In the latch of a circuit breaker, a small pawl passes the toggle's push to the contact carrier, and must fold away at once when a trip lever withdraws its tooth, even if the toggle is held. It turns on a 2 mm pin in the carrier, between the moving contact's upper face and the cover, 6.75 apart. From that pin, with angles taken from the line to the trip lever's axis 9.3 away, a 1.6 mm wire link pushes with 19 N at radius 3.5 and 57°, and the tooth blocks the pawl on a face at 51°, from radius 5.5 outwards and between 2.25 and 4.25 above the contact; under load the carrier tilts, which takes about 0.6 off the latch's overlap; once free, the pawl swings up to 65°, in a warm case, and 2,000,000 are needed a year.

The latch must hold 19 N of link force yet let go easily, and that settles the nose. It reaches 6.5 from the pin, so it overlaps the tooth by 1 unloaded, and by about 0.4 once the carrier tilts under load. Its face lies on a line through the pin, so the load leaves at right angles to it. Such a force passes through the trip lever's axis if it acts at radius 9.3 × cos 51° ≈ 5.9, about 0.35 in from the tooth's edge, which is just within the overlap even under load. The load therefore hardly turns the trip lever either way.

The pawl is injection-moulded in flame-retardant PBT with 30% glass. PBT takes up little moisture, so swelling hardly alters this small overlap.

The working plate is 2 thick, level with the tooth. The link's hole is 1.7, and its bearing pressure is 19 / (1.6 × 2) ≈ 6 MPa.

A hub 6.45 long on the 2 mm pin keeps the thin plate square. It nearly fills the 6.75 between contact and cover, so the pawl can't climb off its pin once the case is shut.

The part in OpenSCAD (millimetres):

```openscad
// Pawl, drawn switched off: RESET further clockwise than the latched angles in the brief, which run clockwise from +x.
// The pin's axis is x = y = 0, +x points to the trip lever's axis, and the contact's upper face is at z = 9.75.

$fn = 96;

WIDTH = 18;
WALL = 1.5;
DRAFT = 0.5;
PLAY = 0.2;
MID = WIDTH / 2;
PIN_D = 2;
BORE = PIN_D + 0.15;

function polar(radius, angle) = radius * [cos(angle), sin(angle)];

PAWL_EYE = polar(3.5, -69);
LATCH_ANGLE = -51;
PAWL_R = 6.5;
RESET = 12;  // switched off, the link draws the pawl so many degrees clear of the tooth: 0.64 of travel against 0.42 of play
LATCH_Z = [12, 14];
ARM_T = 1.5;
LINK_BORE = 1.7;
ARM_Z = MID - ARM_T / 2;

eps = 0.01;

module bar(start, end, width) {
    hull()
        for (p = [start, end])
            translate(p) circle(d = width);
}

// A round boss from one height to another, narrowing by the draft; its root sinks eps into the body.
module boss(diameter, root, tip) {
    height = abs(tip - root);
    translate([0, 0, root])
        mirror([0, 0, tip < root ? 1 : 0])
            translate([0, 0, -eps])
                cylinder(h = height + eps,
                         r1 = diameter / 2 + eps * tan(DRAFT),
                         r2 = diameter / 2 - height * tan(DRAFT));
}

low = LATCH_Z[0];
top = LATCH_Z[1];

difference() {
    union() {
        translate([0, 0, low])
            linear_extrude(height = top - low) {
                circle(r = 2.4);
                bar([0, 0], PAWL_EYE, 3.6);
                rotate(LATCH_ANGLE - RESET)
                    polygon([[0, 0], [0, -2], [PAWL_R - 0.5, -2], [PAWL_R, -0.8], [PAWL_R, 0]]);
            }
        boss(4.4, low, ARM_Z + ARM_T + 0.1);
        boss(3.9, top, WIDTH - WALL - PLAY);
    }
    translate([0, 0, MID])
        cylinder(h = WIDTH - MID, d = BORE);
    translate([PAWL_EYE[0], PAWL_EYE[1], low - eps])
        cylinder(h = top - low + 2 * eps, d = LINK_BORE);
}
```
